Inside a small closed camera, a video processor gives off 0.5 W, and this part draws heat from it into the air behind; 60,000 are needed a year. From the lens axis, in the plane of a plastic carrier's flat rear face, the 10 mm square chip is centred 10.5 mm up, 2.6 mm in front of that face, and is covered by a soft thermal pad 3 mm thick that the part must compress. Two 2 mm screws pass through the carrier at 12 mm either side, 21 mm up; two arms rise from the face with 15.4 mm between them, 19.6 mm over their outsides and their tops 7.3 mm up, and must stay clear.

Aluminium sheet 1 mm thick spreads the heat and is stiff enough to squeeze the pad by 0.4 mm. It is pierced and blanked flat, with no bends.

The plate is shaped round the arms. Above them it is 31 mm wide, from 8.5 to 25 mm up. Between them a tongue 14 mm wide runs down to 1 mm, with 0.7 mm free each side, so the whole chip lies under metal. Two 2.3 mm holes use the carrier's own screws, and no further fastener is needed.

Its rear face is about 6 cm². At 10 W/m²K that alone would need some 80 K to shed 0.5 W, so the plate only helps: the circuit board must carry a good part of the heat, and the chip's temperature has to be tested.

CAD program (OpenSCAD, mm):

```openscad
// Heat spreader, drawn lying flat: the lens axis is the z axis, and y points up in the camera.

$fn = 96;

CLEAR_D = 2.3;
CAMERA_SCREWS = [for (side = [1, -1]) [side * 12, 21]];
CRADLE_HALF = 15;
CRADLE_HIGH = 24.5;
ARM_IN = 8.2;
ARM_ROOT = 7.5;
SPREADER_T = 1.0;
CORNER_R = 1;
eps = 0.01;

// Corner points of the heat spreader.
function spreader_outline() =
    let (left = [
        [ARM_IN - 1.2, 1],
        [ARM_IN - 1.2, ARM_ROOT + 1],
        [CRADLE_HALF + 0.5, ARM_ROOT + 1],
        [CRADLE_HALF + 0.5, CRADLE_HIGH + 0.5]
    ])
    concat(left, [for (i = [3:-1:0]) [-left[i][0], left[i][1]]]);

// Rounds the inner corners, then the outer ones.
module round_corners(r) {
    offset(r = r) offset(delta = -r)
        offset(r = -r) offset(delta = r)
            children();
}

module spreader() {
    difference() {
        linear_extrude(height = SPREADER_T)
            round_corners(CORNER_R)
                polygon(spreader_outline());
        for (p = CAMERA_SCREWS)
            translate([p[0], p[1], -eps])
                cylinder(d = CLEAR_D, h = SPREADER_T + 2 * eps);
    }
}

spreader();
```
